The outward side of a steel spur band needs a bright flower-and-scroll ornament, 2,000 a year, all for the same hand.

Lengths run along the band's outer face from the heel's centre; heights are from its lower edge.

- Band: 25.4 mm high, edges rounded by 1 mm. Its outer radius is 35.4 mm for 35 mm, then 4 mm is flat, then the radius is 66.4 mm up to 73 mm. Beyond that it is straight.
- Weld beads cover the first 6.4 mm.
- A 5.4 mm countersink is centred at 70 mm, 21 mm up. A notch from 74 to 92 mm has its floor 16 mm up, falling to 12.5.
- Another ornament fills the corner below a curve through 75 mm at the lower edge, 86 mm at 4 up and 92 mm at 9 up.
- A loose strap button may drop onto the ornament and be pressed with 25 N.
- It must not lift, snag or rub away. No large dies.

The free area is a long band that narrows under the notch, so the flower and large scrolls sit towards the heel and a slim leaf runs forward beneath the notch. The whole piece is about 80 mm long.

Nickel silver sheet, 0.91 mm thick, stays bright however far it wears. The outline and its two windows are cut flat, which needs no die. The piece is then rolled to the band's two radii. Engraving comes last, because the sheet would kink along its lines in the rolls.

Its back follows the band without a gap, so it can be soldered all over. A button pressed on a thin stem then pushes into the band and does not bend the stem.

Lines are 0.3 mm wide and 0.3 mm deep, a third of the sheet. Corners are rounded by 0.3 mm, so there are no needle points to snag. Seven small dots mark the flower's centre.

CAD program (FreeCAD, mm):

```python
"""Floral overlay. Cut flat and rolled to the band, so its edges stand square to its face."""

import math

import FreeCAD as App
import Part
from FreeCAD import Vector

band_h = 25.4
band_t = 3.42
heel_r, heel_angle = 32, 57  # inside radius, and the turn to each side of the heel's centre
link = 4  # flat between the two rolled curves
flank_r, flank_angle = 63, 29
arm_l = 38  # the straight end of each arm
overlay_t = 0.91
corner_r = 0.3  # no needle points to snag or to burn away
cut_w, cut_depth, seed_d = 0.3, 0.3, 0.6
floral_at = 31  # along the band's outer face from the heel's centre: the floral overlay's origin, where its outline is drawn square to the band
floral_outline = [
    [(-1.4, 1.5), (-7.4, 0.7), (-14.2, 1), (-19.6, 3.7), (-22.2, 9), (-22.2, 15), (-19.6, 21), (-14.2, 24.5), (-9.9, 23.5), (-7.8, 20), (-7.2, 16.3)],
    [(-4.1, 20.8), (-0.9, 23.6), (2.6, 24.3), (5.6, 22.8), (7.9, 20.3)],
    [(8.3, 22.2), (9.6, 22.5), (11.6, 21.3), (13.3, 19.2)],
    [(15.1, 21), (17.3, 21.5), (18, 20.7), (18.3, 19)],
    [(21.8, 22.5), (26.1, 23.7), (30.7, 22.6), (34.2, 19.5), (37.6, 15.2), (40.9, 12.1), (44.1, 11.5), (46.2, 10.5), (48.4, 8.8), (51.4, 8.6), (52.8, 7.8)],
    [(49.8, 5.3), (45.8, 4.4), (42.1, 5.7), (38.9, 9), (36.8, 12.3)],
    [(36.3, 8), (34.5, 4), (30.7, 1.1), (27, 0.8), (25, 1.8), (24.4, 3.7)],
    [(26.1, 3.9), (27.9, 4)],
    [(29.9, 7.5), (32, 9.3)],
    [(33.8, 13), (33.1, 17), (30.2, 19.8), (26.1, 20.3), (22.3, 18.8)],
    [(23.1, 17.3), (22.8, 14.5)],
    [(24.5, 13), (25.2, 10.5), (23.6, 8), (21.3, 7.3)],
    [(22, 5), (21, 2.8), (18.2, 2.8)],
    [(17, 1.1), (14.6, 0.7), (11.8, 1.4), (10.2, 4)],
    [(8.2, 1.2), (5.6, 0.8), (3.7, 2.2), (2.9, 4.3)],
]
floral_windows = [
    [[(-19.8, 9), (-20, 14), (-18.3, 18), (-15.1, 20), (-11.8, 19), (-9.4, 16.7)],
     [(-13.3, 15.7), (-16, 12.5), (-17.1, 9), (-17.4, 5.5)]],
    [[(-4.4, 3.6), (-8.4, 3.4), (-11.8, 5), (-13.5, 9), (-12.6, 12.5), (-9.9, 13.7), (-8, 11.5), (-7.7, 8), (-8.8, 4.7)],
     [(-5.4, 7), (-4.4, 11), (-5.5, 15.3)],
     [(-4.1, 16), (-2.9, 18), (-1.2, 18.9)],
     [(0.6, 20.5), (2.6, 20.8), (4.8, 19.6)],
     [(2.2, 19), (1.6, 16.7)],
     [(-0.6, 15), (-0.9, 12.3), (1.1, 11.7)],
     [(-0.2, 10), (-0.7, 7.5), (-0.1, 5.3)]],
]
flower_at, seed_ring_r, seeds = (11.6, 12), 1.6, 6
seed_places = [flower_at] + [
    (flower_at[0] + seed_ring_r * math.cos(2 * math.pi * i / seeds),
     flower_at[1] + seed_ring_r * math.sin(2 * math.pi * i / seeds))
    for i in range(seeds)
]
floral_fans = [
    ([(8.2, 12.6), (2.6, 13.2)], [(9, 14.4), (5, 18.2)], 4),  # petals
    ([(10.9, 15), (10, 18.5)], [(13.4, 14.7), (15.9, 18.2)], 5),
    ([(14.9, 13.5), (16.9, 15.3), (19.4, 16.6)], [(14.9, 11.1), (17.2, 9.8), (19.7, 9.2)], 5),
    ([(14.1, 9.5), (15.7, 7.6), (18.1, 6.3)], [(11.6, 8.9), (11.4, 6.3), (12, 3.5)], 5),
    ([(10.1, 9.2), (9.5, 7), (8.1, 4.7)], [(8.4, 11.2), (6, 11.1), (3.6, 10.2)], 5),
    ([(-4.8, 17.6), (0.6, 21.9), (6.1, 20.4)], [(-4.8, 18.6), (0.6, 23), (6.2, 21.3)], 2),  # leaves
    ([(34.4, 12), (32.1, 7.2), (29.1, 4.6)], [(35.7, 12), (33.5, 5), (27.9, 1.9)], 3),
    ([(39.9, 11.6), (42.8, 9.9), (46, 9.4)], [(38.9, 10), (43.7, 6), (50.2, 6.6)], 4),
    ([(-18.2, 20.1), (-12.8, 21.2), (-8.8, 18)], [(-18, 21.3), (-12.5, 22.8), (-8.8, 19.8)], 2),
    ([(-14.9, 10.5), (-10.5, 15.1), (-6.2, 11)], [(23.5, 21.2), (28, 21.8), (33, 18.8)], 2),  # veins of the curl and the stem
    ([(16.4, 13.6), (16.4, 12)], [(21.2, 14.6), (21, 12.2)], 6),  # hatching across two petals
    ([(13.9, 7.5), (15.6, 8.7)], [(16.2, 3), (17.8, 4.2)], 6),
    ([(1.6, 11.7), (8.9, 11.9)], [(14.2, 10.4), (20.8, 7.4)], 2),  # the petals' borders
    ([(5.4, 19.4), (8.1, 17.8), (10.1, 14.4)], [(14, 13.8), (18.1, 18.2), (21.7, 18.7)], 2),
    ([(10.9, 9.3), (10.2, 4.6)], [(0.5, 5.2), (2.6, 4.9)], 2),
]

# The overlay's frame touches the band at floral_at: x forward, y up, z outward.
# The band's plan is drawn about the centre of the heel's curve.
floral_turn = floral_at / (heel_r + band_t)
band_plane = App.Placement(
    Vector(0, 0, -heel_r - band_t),
    App.Rotation(
        Vector(math.sin(floral_turn), 0, -math.cos(floral_turn)),
        Vector(-math.cos(floral_turn), 0, -math.sin(floral_turn)),
        Vector(0, 1, 0),
        "XYZ",
    ),
)


def curve(spots):
    """A line through two points, an arc through three, or a spline through more."""
    if len(spots) == 2:
        return Part.LineSegment(*spots)
    if len(spots) == 3:
        return Part.Arc(*spots)
    spline = Part.BSplineCurve()
    spline.interpolate(spots)
    return spline


def band_line(out):
    """The near half of the band's plan, so far outside its inner face: three points on each curve, then the tip."""
    a, b = math.radians(heel_angle), math.radians(heel_angle + flank_angle)
    flank_x = (flank_r - heel_r) * math.cos(a) + link * math.sin(a)
    flank_y = (flank_r - heel_r) * math.sin(a) - link * math.cos(a)
    heel = [(-(heel_r + out) * math.cos(t), -(heel_r + out) * math.sin(t)) for t in (0, a / 2, a)]
    flank = [
        (flank_x - (flank_r + out) * math.cos(t), flank_y - (flank_r + out) * math.sin(t))
        for t in (a, (a + b) / 2, b)
    ]
    tip = (flank[-1][0] + arm_l * math.sin(b), flank[-1][1] - arm_l * math.cos(b))
    return [band_plane.multVec(Vector(x, y, 0)) for x, y in [*heel, *flank, tip]]


def band_edges(line):
    """The heel's curve, the link, the flank's curve and the arm."""
    return [curve(spots).toShape() for spots in (line[:3], line[2:4], line[3:6], line[5:])]


def band_layer(inner, outer):
    """The near half of a wall that follows the band."""
    a, b = band_line(inner), band_line(outer)
    plan = Part.Wire([
        *band_edges(a),
        curve([a[6], b[6]]).toShape(),
        *reversed(band_edges(b)),
        curve([b[0], a[0]]).toShape(),
    ])
    return Part.Face(plan).extrude(Vector(0, band_h, 0))


def strokes(fans):
    """The engraved strokes: each is an arc through three points, or a line through two."""
    curves = []
    for first, last, count in fans:
        for share in [i / (count - 1) for i in range(count)]:
            curves.append(curve([Vector(*a, 0) * (1 - share) + Vector(*b, 0) * share for a, b in zip(first, last)]))
    return curves


def cut_shape(stroke):
    """The round-ended outline of a stroke."""
    start, end = stroke.FirstParameter, stroke.LastParameter
    places = [start, end] if isinstance(stroke, Part.LineSegment) else [start, (start + end) / 2, end]
    spots = [stroke.value(place) for place in places]
    ahead = [stroke.tangent(place)[0] * (cut_w / 2) for place in places]
    aside = [step.cross(Vector(0, 0, 1)) for step in ahead]
    right = [spot + step for spot, step in zip(spots, aside)]
    left = [spot - step for spot, step in zip(spots, aside)]
    return Part.Wire([
        curve(right).toShape(),
        curve([right[-1], spots[-1] + ahead[-1], left[-1]]).toShape(),
        curve(left[::-1]).toShape(),
        curve([left[0], spots[0] - ahead[0], right[0]]).toShape(),
    ])


def rounding(run, following):
    """The arc that rounds the corner between two runs, after the parameters where it leaves and joins them."""
    up = Vector(0, 0, 1)
    run_end, following_start = run.LastParameter, following.FirstParameter
    side = math.copysign(1, run.tangent(run_end)[0].cross(following.tangent(following_start)[0]).z)
    back = ahead = 0.0
    leave, join = run_end, following_start
    steps = 15
    # The radius grows in steps, so that the arc stays in its own corner.
    for step in range(1, steps + 1):
        reach = side * corner_r * step / steps
        for _ in range(12):
            a, b = run.tangent(leave)[0], following.tangent(join)[0]
            gap = following.value(join) + up.cross(b) * reach - run.value(leave) - up.cross(a) * reach
            turn = a.cross(b).z
            back -= gap.cross(b).z / turn
            ahead += gap.cross(a).z / turn
            leave = run.parameterAtDistance(-back, run_end)
            join = following.parameterAtDistance(ahead, following_start)
    start, end = run.value(leave), following.value(join)
    centre = start + up.cross(run.tangent(leave)[0]) * (side * corner_r)
    middle = centre + ((start + end) * 0.5 - centre).normalize() * corner_r
    return leave, join, curve([start, middle, end])


def outline(runs):
    """A ring of runs with rounded corners; each run starts where the one before it ends."""
    curves = [
        curve([Vector(*spot, 0) for spot in (before[-1], *run)])
        for before, run in zip([runs[-1], *runs], runs)
    ]
    corners = [rounding(run, following) for run, following in zip(curves, [*curves[1:], curves[0]])]
    ring = []
    for run, (_, join, _), (leave, _, arc) in zip(curves, [corners[-1], *corners], corners):
        ring += [run.toShape(join, leave), arc.toShape()]
    return Part.Wire(ring)


def floral_shape():
    return Part.makeFace(
        [outline(floral_outline), *[outline(window) for window in floral_windows]],
        "Part::FaceMakerBullseye",
    )


def upright(shape):
    """A flat shape, extruded right through the band."""
    return shape.translated(Vector(0, 0, -heel_r)).extrude(Vector(0, 0, 2 * heel_r))


def square_wall(edge, face):
    """A wall through an edge of the show side, square to the face and reaching past both sides of the overlay."""
    count = 25
    spots = edge.discretize(count)
    # Neighbouring walls meet exactly at the shared vertices.
    ends = [vertex.Point for vertex in edge.Vertexes]
    for i in (0, -1):
        spots[i] = min(ends, key=spots[i].distanceToPoint)
    normals = [face.normalAt(*face.Surface.parameter(spot)) for spot in spots]
    shares = [i / (count - 1) for i in range(count)]
    rims = []
    for reach in (-2 * overlay_t, 2 * overlay_t):
        rim = Part.BSplineCurve()
        rim.interpolate(
            Points=[spot + normal * reach for spot, normal in zip(spots, normals)],
            Parameters=shares,
        )
        rims.append(rim.toShape())
    return Part.makeRuledSurface(*rims)


# The show side is the flat outline, projected onto the overlay's outer face.
outer_face = Part.Wire(band_edges(band_line(band_t + overlay_t))).extrude(Vector(0, band_h, 0))
show_side = outer_face.common(upright(floral_shape()))

under_cuts = band_layer(0, band_t + overlay_t - cut_depth)
stroke_cuts = [upright(Part.Face(cut_shape(stroke))) for stroke in strokes(floral_fans)]
seed_cuts = [Part.makeCylinder(seed_d / 2, 2 * heel_r, Vector(x, y, -heel_r)) for x, y in seed_places]
cuts = seed_cuts[0].multiFuse(seed_cuts[1:] + stroke_cuts).cut(under_cuts)

# The straight edges only part the rolled faces from the flat ones, so they get no wall.
walls = Part.Compound([
    square_wall(edge, face)
    for face in show_side.Faces
    for edge in face.Edges
    if not isinstance(edge.Curve, Part.Line)
])
walls.sewShape()

# The walls part the layer into the surround, the floral and the windows' waste, from large to small.
pieces = band_layer(band_t, band_t + overlay_t).generalFuse([walls], 1e-5)[0].Solids
floral = sorted(pieces, key=lambda piece: piece.Volume)[-2]

result = floral.cut(cuts).removeSplitter()
Part.show(result)
```
